- Gives a mower's drive wheel its grip on wet grass, on slopes up to 18 degrees.
- Axial sizes count from the wheel's inner face. The rim is 176 mm across and 33 mm wide.
- A bead on the rim, 1 mm high and 1.6 mm wide, is centred at 16 mm.
- Six notches, 8 mm wide, cut the rim's outer end from 24.8 mm outward, 60 degrees apart.
- A wheel cap, 165 mm across, sits inside the tyre's outer end. Owners prise it off with a screwdriver.
- The axle stands 103 mm above ground; the wheel arch leaves a radius of 106 mm.
- Load 40 N, torque 1.7 N m on the climb and 6 N m at peak.
- 40,000 a year, for outdoor use.

Grip and a firm seat decide this ring. EPDM stands sun and rain, and it is pressed in a mould that parts between two rows of lugs.

The bore is 174 mm, so the tyre stretches by about 1% over the rim, and a groove takes the bead. I don't trust that squeeze with the torque when wet. Six keys, 7.8 mm wide, fill the notches: 6 N m at 86 mm radius is 70 N, or 0.2 MPa in shear over all six.

Each row has 24 lugs, 8.5 mm high, that taper from about 7 to 3 mm. The rows are staggered by half a pitch, so a lug meets the ground every 13.5 mm and the wheel rolls more evenly. A 3 mm lip covers the rim's end round the cap, and a 10 mm notch in it lets the screwdriver in.

CAD program (build123d, mm):

```python
"""Tyre."""

import math
from build123d import *

DRAFT = 1.0
AXLE_Z = 103
WHEEL_W = 36
TREAD_R, RIM_R, CAP_R = 94.5, 88, 82.5
LUGS = 24
BEAD_Z, BEAD_H, BEAD_W, TYRE_STRETCH = 16, 1, 1.6, 1  # a bead round the rim holds the stretched tyre


def tan(degrees):
    return math.tan(math.radians(degrees))


def outline(points, radius=0.0):
    """A closed wire through points in space; radius rounds all corners, or those of a {corner: radius}."""
    wire = Wire.make_polygon(points)
    if not radius:
        return wire
    face = Face(wire)
    for k, r in (radius if isinstance(radius, dict) else dict.fromkeys(range(len(points)), radius)).items():
        face = face.fillet_2d(r, [min(face.vertices(), key=lambda v: (Vector(v) - Vector(points[k])).length)])
    return face.outer_wire()


def section(points, radius=0.0):
    """Half section of a round piece, as (r, z), to be revolved about z."""
    return Face(outline([(r, 0, z) for r, z in points], radius))


def between(*wires):
    """The solid that runs straight from each outline to the next."""
    return Solid.make_loft(list(wires), ruled=True)


def rounded(x, y, length, width, r, z):
    a, b = length / 2, width / 2
    return outline([(x - a, y - b, z), (x + a, y - b, z), (x + a, y + b, z), (x - a, y + b, z)], r)


def block(x, y, length, width, r, z0, z1, draft=DRAFT):
    """A rounded block of that size at z0, which narrows by its draft toward z1."""
    less = abs(z1 - z0) * tan(draft)
    return between(rounded(x, y, length, width, r, z0), rounded(x, y, length - 2 * less, width - 2 * less, r and max(r - less, 0.3), z1))


def bead(r):
    return [(r, BEAD_Z - BEAD_W / 2 - 0.2), (r + BEAD_H, BEAD_Z - BEAD_W / 2), (r + BEAD_H, BEAD_Z + BEAD_W / 2), (r, BEAD_Z + BEAD_W / 2 + 0.2)]


with BuildPart() as tyre:
    bore = RIM_R - TYRE_STRETCH
    revolve(section([(bore, 0), (TREAD_R, 0), (TREAD_R, WHEEL_W), (CAP_R + 0.5, WHEEL_W), (CAP_R + 0.5, WHEEL_W - 3), (bore, WHEEL_W - 3), *bead(bore)[::-1]], {1: 1, 2: 1}), Axis.Z)
    top, lugs = math.sqrt(AXLE_Z ** 2 - 1.6 ** 2), []
    for z0, z1, turn in ((WHEEL_W / 2, WHEEL_W - 0.2, 0), (WHEEL_W / 2, 0.2, 180 / LUGS)):  # two staggered rows
        side = z1 + math.copysign(1.2, z0 - z1)
        lug = between(outline([(TREAD_R - 1.5, -3.9, z0), (TREAD_R - 1.5, 3.9, z0), (TREAD_R - 1.5, 3.6, z1), (TREAD_R - 1.5, -3.6, z1)]),
                      outline([(top, -1.6, z0), (top, 1.6, z0), (top, 1.4, side), (top, -1.4, side)]))
        lugs += [lug.rotate(Axis.Z, turn + k * 360 / LUGS) for k in range(LUGS)]
    add(lugs)
    add([block(RIM_R - 1.6, 0, 3.6, 7.8, 0, WHEEL_W - 2, WHEEL_W - 11).rotate(Axis.Z, 15 + 60 * k) for k in range(6)])  # keys in the rim
    add(block(CAP_R, 0, 5, 10, 1, WHEEL_W + 0.5, WHEEL_W - 3.5), mode=Mode.SUBTRACT)  # a screwdriver gets under the cap here

result = tyre.part
```
